Fresh air for the upper part of a wood fire enters through the stove's floor and has to reach a channel higher up the back wall without mixing with the fire. Design the duct between them.

Take the datum where the floor's top meets the back wall, on the centre line. The floor inlet is 60 mm wide and runs from 6.5 to 26.5 mm out from the wall. The channel's underside is at height 268. It is 33 mm deep, and its opening is 66 mm wide and 17 mm deep, against the wall.

Firebricks 32 mm thick line the wall on both sides and can leave a strip up to 120 mm wide. A floor brick begins 37 mm from the wall. Floor, wall and channel are steel and can be welded to. The duct stands in the fire's heat. One per stove, 2,000 stoves a year.

A three-sided duct does the job, because the back wall closes the fourth side. I fold it from 3 mm S235 on the press brake after laser cutting, and weld it to wall, floor and channel.

It is 76 mm wide outside and 70 inside. That clears the 60 mm inlet by 5 mm on each side and takes in the 66 mm opening above, while the bricks still cover most of the wall. The depth of 33 mm matches the channel, so the two front faces line up, and it leaves 4 mm to the floor brick.

The inside is 70 × 30 mm, about 2,100 mm², against 1,200 for the inlet. The riser therefore does not throttle the air. Its length is the full 268 mm between floor and channel, with both ends cut square.

The part in FreeCAD (millimetres):

```python
"""Riser."""

import FreeCAD as App
import Part
from FreeCAD import Vector

DUCT = 3
FLOOR_Z = 92
CHANNEL_Z = 360
REAR_DEEP = 33
RISER_W = 76

width = RISER_W
deep = REAR_DEEP
length = CHANNEL_Z - FLOOR_Z


def rear_edges(box):
    return [
        e for e in box.Edges
        if e.BoundBox.ZLength > length / 2 and e.BoundBox.YMax < -deep / 2
    ]


bore = Part.makeBox(
    width - 2 * DUCT, deep - DUCT, length,
    Vector(-width / 2 + DUCT, -(deep - DUCT), 0),
)
bore = bore.makeFillet(DUCT, rear_edges(bore))

duct = Part.makeBox(width, deep, length, Vector(-width / 2, -deep, 0))
duct = duct.makeFillet(2 * DUCT, rear_edges(duct))
duct = duct.cut(bore)

result = duct
Part.show(result)
```
